Under a heater's carrier plate hang four adjustable stops that end the travel of a rising press platen. Design the rod between plate and stop cap.

Datum: the plate's underside, on the stop's axis. The steel plate is 20 mm thick with a 13 mm clearance hole. On its upper side stands a round steel anvil with an M12 thread 26 mm deep in its foot, which has to be held down through the same hole. The stop cap is 20 mm in diameter and 50 mm long, with an M12 thread 26 mm deep and a lock nut 10.8 mm high. The cap's lower end is normally 134.5 mm below the datum and must be adjustable 3 mm either way.

The platen can push 4.7 kN; assume only two stops carry it. The rod is warm, not hot. Annual need: 160.

Each rod sees up to 2.4 kN in compression. I turn it from C45 and nickel-plate it, so the adjusting thread stays free.

A 20 mm body, 55 mm long, has an M12 stud at each end. The upper one is 38 mm: 20 mm through the plate and 18 mm into the anvil, so rod and anvil clamp the plate between them without further screws. The rod's shoulder bears on about 150 mm² round the clearance hole, 16 MPa.

The lower stud is 48 mm. In the normal setting the cap starts 29.5 mm below the body and holds 18.5 mm of thread. Wound out 3 mm it still holds 15.5 mm; wound in, the nut keeps plenty of room. The thread relief, 9.4 mm across, is the weakest section: 2,400/69 = 35 MPa. A 5.5 mm cross hole takes a tommy bar.

CAD program (CadQuery, mm):

```python
"""Heater stop rod, drawn upside down: z = 0 is the plate's underside, and +Z points down to the stop cap."""

import cadquery as cq

STOP_D = 20
HEATER_ROD = 55
STOP_STUD, CARRIER_STUD = 48, 38
EDGE, LEAD_IN, RELIEF = 0.5, 1.3, 3
STUD_D = 12


def stud(size, reach):
    """Stud standing on the XY plane, relieved at its root."""
    return (
        cq.Workplane("XY")
        .circle(size / 2 - LEAD_IN)
        .extrude(RELIEF)
        .faces(">Z")
        .workplane()
        .circle(size / 2)
        .extrude(reach - RELIEF)
        .faces(">Z")
        .edges()
        .chamfer(LEAD_IN)
    )


piece = (
    cq.Workplane("XY")
    .circle(STOP_D / 2)
    .extrude(HEATER_ROD)
    .edges("%CIRCLE")
    .chamfer(EDGE)
)

foot = stud(STUD_D, CARRIER_STUD).mirror("XY")
head = stud(STUD_D, STOP_STUD).translate((0, 0, HEATER_ROD))
piece = piece.union(foot).union(head)

# for a tommy bar
tommy_hole = (
    cq.Workplane("YZ", origin=(0, 0, HEATER_ROD - 8))
    .circle(5.5 / 2)
    .extrude(STOP_D, both=True)
)

result = piece.cut(tommy_hole)
```
